- The body of an underwater lamp: it holds a 9 W LED dry at 15 bar, sheds its heat, and fixes the lamp to a duct's wall.
- Datum: the duct's axis; distances forward along the lamp's axis, mm.
- Duct wall: faces at about 37.1 and 40.4, with a slot 8.2 wide and 12.2 high. The wall is split at mid-height, and its halves close from above and below.
- LED board: 16 across. Reflector: 16.2 across, ending at 57.8.
- Glass: 22.5 across, rear face at 57.8, on an 18.5 x 1.5 O-ring.
- Clamping ring: M24 x 1, its tail back to 51.5.
- Outer shell: 32.6 high inside at 43.5, where one M2 screw enters from below.
- Cable: 2.5 mm, potted, 6.2 to one side of the axis. The same body must serve left and right.
- 4,000 a year, salt water.

Heat and pressure both point to metal, so the cup is turned from 6061. Bare, it would pit in salt water under the O-ring until the lamp leaks, so after all cutting it gets sealed anodising 25 µm thick all over. The rack holds it inside the LED's room, where the bare mark that it leaves stays dry. Up to half of the coat grows outward, which takes 4 x 0.0125 = 0.05 mm of play from a thread, so the M24 and M2 threads are cut with that much more. The LED sits on a 7 mm floor; 9 W through its 24 mm disc costs 9 x 0.007 / (167 x 0.00045) = 0.8 K. The coat under its 16 mm board, at about 1 W/(m K), adds 9 x 0.000025 / (1 x 0.0002) = 1.1 K.

Behind the floor the turned shape is milled to a blade 8 mm thick. That gives the water a large face, and forms the fixing: an anchor 16 mm high behind the duct's wall, a 12 mm neck in the slot and a shoulder in front. Once the halves close, the lamp can neither turn nor pull out.

The glass rests on a lip about 1 mm wide inside the O-ring. Pressure puts 470 N on it, or 8 MPa. The ring's gap is 1.15 mm, which squeezes the cord 23%. The cable has a 3.5 mm hole, 7 mm long, for its potting. Both ends of the blade are tapped M2, so one part fits either side when turned over.

The model, in CadQuery:

```python
"""Lamp cup. It carries the LED and gives its heat to the water. Anchor and shoulder grip the duct's wall, and the wall's halves key its flats.
z runs forward from the duct's axis, and y along the blade's height.

Both ends of its blade are tapped for the screw of the outer shell, here called the pod, so that it serves on either side."""

import cadquery as cq

LAMP_BEZEL_D = 30.5
# Sealed anodising 0.025 thick covers the whole cup. Threads are drawn at nominal size; M24 x 1 and M2 are cut with 0.05 more play for the coat
LAMP_THREAD = 24
LAMP_Z = dict(anchor=35.9, seat=37.1, shoulder=40.4, screw=43.5, back=46.7, floor=53.7, land=56.65, glass=57.8, rim=58)
LAMP_NECK_D, LAMP_ANCHOR_D, LAMP_FLATS, LAMP_SEAL_D, LAMP_ROOM_D = 12, 16, 8, 18.5, 16.4
POD_ROOM = [(22, 29.8, 17.3), (LAMP_Z["rim"], 16.7, 15.6)]
POD_TAP = (2, 0.4, 5.5, 6.5)
LAMP_LEAD_R = 6.2
LAMP_BUSH_D = 3.5
SIDES = (-1, 1)


def pod_height(rows, z):
    (z0, _, b0), (z1, _, b1) = rows
    return b0 + (b1 - b0) * (z - z0) / (z1 - z0)


def blind_tap(y, z, tap):
    """A tapped hole that runs in from y toward the axis at height z, and ends in the drill's point."""
    d, pitch, thread, drilled = tap
    core = (d - pitch) / 2
    return (
        cq.Workplane("XY", origin=(0, y, z))
        .polyline([(0, 1), (d / 2, 1), (d / 2, -thread), (core, -thread), (core, -drilled), (0, -drilled - 0.6 * core)])
        .close()
        .revolve(360, (0, 0), (0, 1))
    )


def blade_radius(z):
    """The lamp's blade follows the inside of the pod."""
    return round(pod_height(POD_ROOM, z) - 0.05, 2)


def lamp_cup_contours():
    z, r = LAMP_Z, LAMP_THREAD / 2
    outside = [(LAMP_ANCHOR_D / 2, z["anchor"]), (LAMP_ANCHOR_D / 2, z["seat"]), (LAMP_NECK_D / 2, z["seat"]), (LAMP_NECK_D / 2, z["shoulder"]),
               *[(blade_radius(z[end]), z[end]) for end in ("shoulder", "back")], (r, z["back"]),
               (r, z["land"] - 0.6), (r - 0.6, z["land"]), (LAMP_SEAL_D / 2, z["land"]), (LAMP_SEAL_D / 2, z["glass"])]
    return outside, [(0, z["anchor"]), (0, z["floor"]), (LAMP_ROOM_D / 2, z["floor"]), (LAMP_ROOM_D / 2, z["glass"])]


outside, inside = lamp_cup_contours()
cup = cq.Workplane("XZ").polyline([*outside, *inside[::-1]]).close().revolve(360, (0, 0), (0, 1))

flats = (
    cq.Workplane("XY")
    .pushPoints([(s * (LAMP_FLATS + LAMP_BEZEL_D) / 2, 0) for s in SIDES])
    .box(LAMP_BEZEL_D, 2 * LAMP_BEZEL_D, LAMP_Z["back"], centered=(True, True, False))
)
lead = (
    cq.Workplane("XY", origin=(LAMP_LEAD_R, 0, LAMP_Z["back"] - 1))
    .circle(LAMP_BUSH_D / 2)
    .extrude(LAMP_Z["floor"] - LAMP_Z["back"] + 2)
)
z = LAMP_Z["screw"]
tap = blind_tap(blade_radius(z), z, POD_TAP)

result = cup.cut(flats).cut(lead).cut(tap).cut(tap.mirror("XZ"))
```
